- One of two side pins on which a linear drive hangs and swings in its bracket.
- Distances run outward from the drive's centre line.
- Cast aluminium housing: flat outer face at 14.9 mm. The hole may be used in to 6.4 mm; a bearing bush lies at 6.0 mm.
- Bracket cheek: 6 mm bore, from 19 to 25 mm. Free space ends at 30 mm.
- Load: 400 N at peak, across the pin, reversing between push and pull.
- It is fitted from outside, after the gearbox is closed, and must not work loose.
- Dry rooms. 10,000 a year.

The cheek's middle is 7.4 mm out from where the pin is first gripped, just inside the housing's chamfer. A 6 mm shank then bends at 400 × 7.4 / 21 = 141 MPa. That is modest for 42CrMo4, which is turned, threaded and zinc-plated.

- The shank is 5.98 mm, so it swings freely in the bore.
- It stays plain for the first 4.8 mm inside the housing, so a reamed seat takes most of the bending and the thread less.
- The last 3.7 mm are M6 x 0.75. The fine pitch leaves a thicker core than M6 x 1. Threadlocker holds it.
- Total length is 20.6 mm, from 6.4 to 27 mm.
- A driver slot 1 mm wide and 2 mm deep ends level with the cheek's outer face, so it takes nothing from the loaded length.
- Both ends have 0.5 mm chamfers.

CAD program (CadQuery, mm):

```python
"""Trunnion pin."""

import cadquery as cq

GUIDE_D = 12
PIN_D, PIN_SPAN, PIN_SLOT_W, PIN_SLOT_DEPTH, PIN_CHAMFER = 6, 54, 1, 2, 0.5
PIN_PLAY = 0.02
PIN_TIP_AT = GUIDE_D / 2 + 0.4  # clear of the guide bush
PIN_L = PIN_SPAN / 2 - PIN_TIP_AT

shank = PIN_D - PIN_PLAY

# from the threaded tip, z = 0, to the slotted end
pin = (
    cq.Workplane("XY")
    .circle(shank / 2)
    .extrude(PIN_L)
    .edges("%CIRCLE")
    .chamfer(PIN_CHAMFER)
    .faces(">Z")
    .workplane(origin=(0, 0, PIN_L))
    .rect(2 * PIN_D, PIN_SLOT_W)
    .cutBlind(-PIN_SLOT_DEPTH)
)

result = pin
```
